We need the sheet for a stepper motor's stator, a pack 112 mm long that is also the motor's outside. All positions are from the shaft axis.

Inside turns a 50 mm rotor with 50 teeth, 1.25 mm wide, at a gap of 0.1 mm. Twelve coils, 56 turns of 0.6 mm wire each, belong to three phases; the four coils of a phase stand 90° apart and are all wound the same way. A 1.8 mm winding needle enters between the poles.

The outline stays within 86 mm square and leaves room for 10 mm screw heads at (±34.8, ±34.8). M4 tie screws pass at (−25.5, 38) and every 90°. Insulator dowels of 2.2 mm stand 41 mm out at 60° and every 90°.

The pack must hold together by itself and conduct earth from end to end. One press tool has to make this sheet and the rotor's. Yearly need: 4.46 million.

Poles 90° apart are 12.5 rotor pitches apart. For coils wound the same way, the half pitch has to come from the teeth, so poles with four teeth alternate with poles with three. This leaves 4.2 mm between the shoes. The slot liners and end insulators narrow that to 2 mm, so the needle has 0.1 mm on each side.

The sheet is M400-50A, 0.5 mm thick, from a progressive die. The 50.2 mm bore gives the 0.1 mm gap. A ring 0.1 mm wide can't be punched out between this sheet and the rotor's, so one cut at about 50.1 mm parts them; the pack is then honed to 50.2 mm and the rotor ground to 50 mm. Poles are 5 mm wide, with slots from 27.5 to 37.5 mm. The yoke is at least 4.8 mm thick between poles, where half a pole's flux needs 2.5 mm.

Corner notches clear the screw heads by about 0.3 mm. Four half-sheared pegs, 2.02 mm in 2 mm pits and 0.25 mm high, lock each sheet to the next and carry the earth. They sit in the corners, outside the yoke's flux. Tie screws pass through 4.3 mm holes, dowels enter 2.5 mm ones.

CAD program (CadQuery, mm):

```python
"""Stator lamination."""

from math import cos, radians, sin, tan
import cadquery as cq

FRAME = 86
NOTCH_TIE, NOTCH_FREE = 29.5, 28  # from the axis to the notch wall beside a tie screw, and to the other wall
CORNER_R, NOTCH_R = 5, 7
RIBS, RIB_PITCH, GROOVE_W = 40, 0.8, 2.2  # a band of fine ribs along each side of the stack, between two grooves
RIB_DEPTH, GROOVE_DEPTH, GROOVE_R = 0.25, 0.6, 0.25
TIE_X, TIE_Y = -25.5, 38
SHEET = 0.5
ROTOR_D, AIR_GAP = 50, 0.1
BORE = ROTOR_D + 2 * AIR_GAP
POLES, POLE_W = 12, 5
POLE_STEP, POLE_PAIRS = 360 / POLES, POLES // 2
SHOE, YOKE, SLOT_R = 27.5, 37.5, 1  # from the axis to the back of a pole shoe and to the slot's floor
ROTOR_TEETH = 50
ROTOR_PITCH = 360 / ROTOR_TEETH
TOOTH_W = 1.25
STATOR_GAP_DEPTH = 1.2
POLE_TEETH = [(4, 6.9), (3, ROTOR_PITCH)]  # teeth and their pitch in degrees, on odd and even poles
TIE_PUNCH, OPENING_LENGTH = 4.3, 7
LOCK_D, LOCK_H, LOCK_TIGHT = 2, 0.25, 0.02  # interlocks: half-sheared pegs that the die presses into the pits of the next sheet
LOCK_X, LOCK_Y = 24.3, 39.3  # one in each corner, outside the yoke's flux
DOWEL_AT, DOWEL_ANGLE, DOWEL_HOLE = 41, 60, 2.5  # holes for the insulators' dowels


def turned(x, y, angle):
    """The point x, y turned about the axis."""
    a = radians(angle)
    return x * cos(a) - y * sin(a), x * sin(a) + y * cos(a)


def slope(height, angle):
    return height * tan(radians(angle))


SIDES = range(0, 360, 90)
TIES = [turned(TIE_X, TIE_Y, a) for a in SIDES]
LOCKS = [turned(LOCK_X, LOCK_Y, a) for a in SIDES]
DOWELS = [turned(DOWEL_AT, 0, DOWEL_ANGLE + a) for a in SIDES]
POLE_ANGLES = [180 + k * POLE_STEP for k in range(POLES)]  # pole 1 is on -x


def rounded(corners):
    shape = cq.Workplane("XY").polyline([c[:2] for c in corners]).close().extrude(SHEET)
    for radius in sorted({c[2] for c in corners} - {0}):
        spots = [cq.Vector(x, y, SHEET / 2) for x, y, r in corners if r == radius]
        shape = (
            shape.edges("|Z")
            .filter(lambda e: any((e.Center() - s).Length < 1e-4 for s in spots))
            .fillet(radius)
        )
    return shape


def body_corners(ribbed=False):
    """The notched square of the stack, plain or ribbed."""
    top, floor, band = FRAME / 2, FRAME / 2 - GROOVE_DEPTH, RIBS * RIB_PITCH / 2
    side = [(NOTCH_FREE, top, CORNER_R)]
    if ribbed:
        groove = [(band + GROOVE_W, top, 0), (band + GROOVE_W, floor, GROOVE_R), (band, floor, GROOVE_R)]
        ribs = [(band - k * RIB_PITCH / 2, top if k % 2 else top - RIB_DEPTH, 0) for k in range(2 * RIBS + 1)]
        side += groove + ribs + [(-x, y, r) for x, y, r in groove[::-1]]
    side += [(-NOTCH_TIE, top, CORNER_R), (-NOTCH_TIE, NOTCH_FREE, NOTCH_R)]
    return [(*turned(x, y, a), r) for a in SIDES for x, y, r in side]


def slot_corners(inset=0, radius=0):
    """The winding slot between the pole on +x and the next one."""
    side, inner, outer = POLE_W / 2 + inset, SHOE + inset, YOKE - inset
    near = [(inner, slope(inner, POLE_STEP / 2), 0), (inner, side, radius), (outer, side, radius), (outer, slope(outer, POLE_STEP / 2), radius)]
    return near + [(*turned(x, -y, POLE_STEP), r) for x, y, r in (near[2], near[1])]


def stator_gaps():
    """Angle and width of each gap between two teeth of a pole, and of each opening between two poles."""
    gaps, openings = [], []
    for k, pole in enumerate(POLE_ANGLES):
        (teeth, pitch), (next_teeth, next_pitch) = POLE_TEETH[k % 2], POLE_TEETH[(k + 1) % 2]
        gaps += [(pole + (n - (teeth - 2) / 2) * pitch, radians(pitch) * BORE / 2 - TOOTH_W) for n in range(teeth - 1)]
        last, first = pole + (teeth - 1) * pitch / 2, pole + POLE_STEP - (next_teeth - 1) * next_pitch / 2
        openings.append(((last + first) / 2, radians(first - last) * BORE / 2 - TOOTH_W))
    return gaps, openings


def stator_sheet():
    gaps, openings = stator_gaps()
    slot = rounded(slot_corners(radius=SLOT_R)).val()
    slots = cq.Workplane("XY").polarArray(0, 0, 360, POLES).eachpoint(lambda loc: slot.moved(loc))
    sheet = rounded(body_corners(ribbed=True)).cut(slots)
    sheet = sheet.pushPoints([(0, 0)]).circle(BORE / 2).cutBlind(SHEET)
    for angle, width in gaps[:len(gaps) // POLE_PAIRS]:
        sheet = sheet.polarArray(BORE / 2, angle, 360, POLE_PAIRS).slot2D(2 * STATOR_GAP_DEPTH, width).cutBlind(SHEET)
    for angle, width in openings[:2]:
        sheet = sheet.polarArray(SHOE, angle, 360, POLE_PAIRS).rect(OPENING_LENGTH, width).cutBlind(SHEET)
    return (
        sheet.pushPoints(TIES).circle(TIE_PUNCH / 2).cutBlind(SHEET)
        .pushPoints(DOWELS).circle(DOWEL_HOLE / 2).cutBlind(SHEET)
    )


pegs = (
    cq.Workplane("XY", origin=(0, 0, SHEET))
    .pushPoints(LOCKS)
    .circle((LOCK_D + LOCK_TIGHT) / 2)
    .extrude(LOCK_H)
)

result = stator_sheet().pushPoints(LOCKS).circle(LOCK_D / 2).cutBlind(LOCK_H).union(pegs)
```
